- Upright pivot of a record player's pickup arm: it swings with the arm and lets it tilt.
- Datum: top face of the bearing in the deck; "forward" is toward the stylus.
- Bearing: hole 19 mm long, 8.2 mm at the top, 7.85 mm at the bottom.
- Arm: a channel 8 mm wide inside, on a 2 × 12 mm cross pin at height 10.5. Its roof is 2.5 above the pin, its lower edge 3 below; its tail ends 12 behind. It tilts from 5° down to 9° up and must stop there.
- Balance spring: 3.5 mm inside diameter, 8 mm forward of the axis, lower end at height 4.1, pushing up to 0.7 N.
- Trip cam under the deck: socket 7.4 mm across, flat 2.65 mm from the axis facing forward, from −19.2 to −25. It also takes the arm's end stops, so no play is allowed. An ST2.9 × 9.5 tapping screw holds it from below, through its 1.6 mm floor.
- The cross pin must not work loose.
- 50,000 a year.

The post turns in a plastic hole with very little force to spare, so it is acetal, injection moulded. The journal tapers with its bearing, which gives both parts draft and leaves about 0.2 mm of play over the full 19 mm.

Below the deck it ends in a 7.5 mm shaft with a flat at 2.7 mm. That is 0.1 mm tight in the trip cam, so the end stops cannot shift it. A cored hole takes a screw to keep the cam on.

Above the deck a flange 4 mm thick forms a shelf, with a stub for the balance spring 8 mm forward. Behind, a 3 mm wide stop rises to 5.66 mm, exactly where the arm's tail arrives at 9° up.

The pillar is 7.6 mm wide, 0.2 mm clear of the arm on each side, and ends 0.6 mm under its roof, which leaves room to tilt. Its cross hole is 1.95 mm, so the 2 mm pin is pressed in. A core from the top keeps the pillar from becoming a lump that sinks.

The part in CadQuery (millimetres):

```python
"""Arm post. Forward is +x; z = 0 lies 5 mm below the bearing's top face."""

from math import cos, radians, sin, tan
import cadquery as cq

PLATE = 2
PILOT_D = 2.3
DECK_BOSS_Z = -14
PIVOT_Z = 15.5
PIVOT_SEAT = 5
PIVOT_D = 8
PIVOT_FLAT = 2.7
PIVOT_END = -20
LIFT_PIN = 2
ARM_W = 11
ARM_TAIL = 12
ARM_LOW = -3
ARM_WALL = 1.5
PARK_DIP = 5
LIFT = 14
BALANCE_X = 8
TRIP_SEAT = PIVOT_D - 0.5


def post(d, z0, z1, taper=1):
    """Round post from z0 to z1, d across at z1 and wider toward z0."""
    root = d + 2 * abs(z1 - z0) * tan(radians(taper))
    return (
        cq.Workplane("XZ")
        .polyline([(0, z0), (root / 2, z0), (d / 2, z1), (0, z1)])
        .close()
        .revolve(360, (0, 0, 0), (0, 1, 0))
    )


def pilot(mouth, end):
    """Cored hole for a tapping screw."""
    return post(PILOT_D + 0.05 - 2 * abs(end - mouth) * tan(radians(0.55)), mouth, end, 0.55)


def flatted(d, flat, z0, z1, taper=0.55):
    """A shaft on the z axis, with a flat toward +x; its sizes hold at z0."""
    lean = abs(z1 - z0) * tan(radians(taper))
    beyond = (
        cq.Workplane("XZ")
        .polyline([(flat, z0), (d, z0), (d, z1), (flat - lean, z1)])
        .close()
        .extrude(d, both=True)
    )
    return post(d - 2 * lean, z0, z1, taper).cut(beyond)


SHELF_Z, POST_CORE_Z = PIVOT_SEAT + 0.1 + 2 * PLATE, PIVOT_END + 12

low = PIVOT_SEAT + 0.1
pivot = post(PIVOT_D + 4, low, SHELF_Z, 0)
arm = (
    cq.Workplane("XY", origin=((1 - ARM_TAIL + BALANCE_X) / 2, 0, low))
    .slot2D(BALANCE_X + ARM_TAIL - 1 + 6, 6)
    .extrude(SHELF_Z - low)
)
pivot = pivot.union(arm)

raised = radians(LIFT - PARK_DIP)  # the arm's tail comes down on this stop
stop_z = PIVOT_Z + ARM_LOW * cos(raised) - ARM_TAIL * sin(raised)
stop = (
    cq.Workplane("XY", origin=(-(ARM_TAIL + 1) / 2, 0, SHELF_Z))
    .rect(ARM_TAIL + 1, 3)
    .extrude(stop_z - SHELF_Z)
)
pivot = pivot.union(stop)

# seat of the balance spring
pivot = pivot.union(post(3, SHELF_Z, SHELF_Z + 2).translate((BALANCE_X, 0, 0)))

head = (
    cq.Workplane("XY", origin=(0, 0, SHELF_Z))
    .rect(5.6, ARM_W - 2 * ARM_WALL - 0.4)
    .extrude(PIVOT_Z + 1.9 - SHELF_Z, taper=0.6)
)
pivot = pivot.union(head)

pivot = pivot.union(post(PIVOT_D - 0.35, low, DECK_BOSS_Z - 0.2, 0.5))
pivot = pivot.union(flatted(TRIP_SEAT, PIVOT_FLAT, DECK_BOSS_Z - 0.2, PIVOT_END))
pivot = pivot.faces("<Z").edges().chamfer(0.4)

pivot = pivot.cut(pilot(PIVOT_END, POST_CORE_Z))
pivot = pivot.cut(post(2.8, PIVOT_Z + 1.9, POST_CORE_Z, 0.55))

lift_pin = (
    cq.Workplane("XZ", origin=(0, 0, PIVOT_Z))
    .circle(LIFT_PIN / 2 - 0.025)
    .extrude(ARM_W, both=True)
)
pivot = pivot.cut(lift_pin)

result = pivot
```
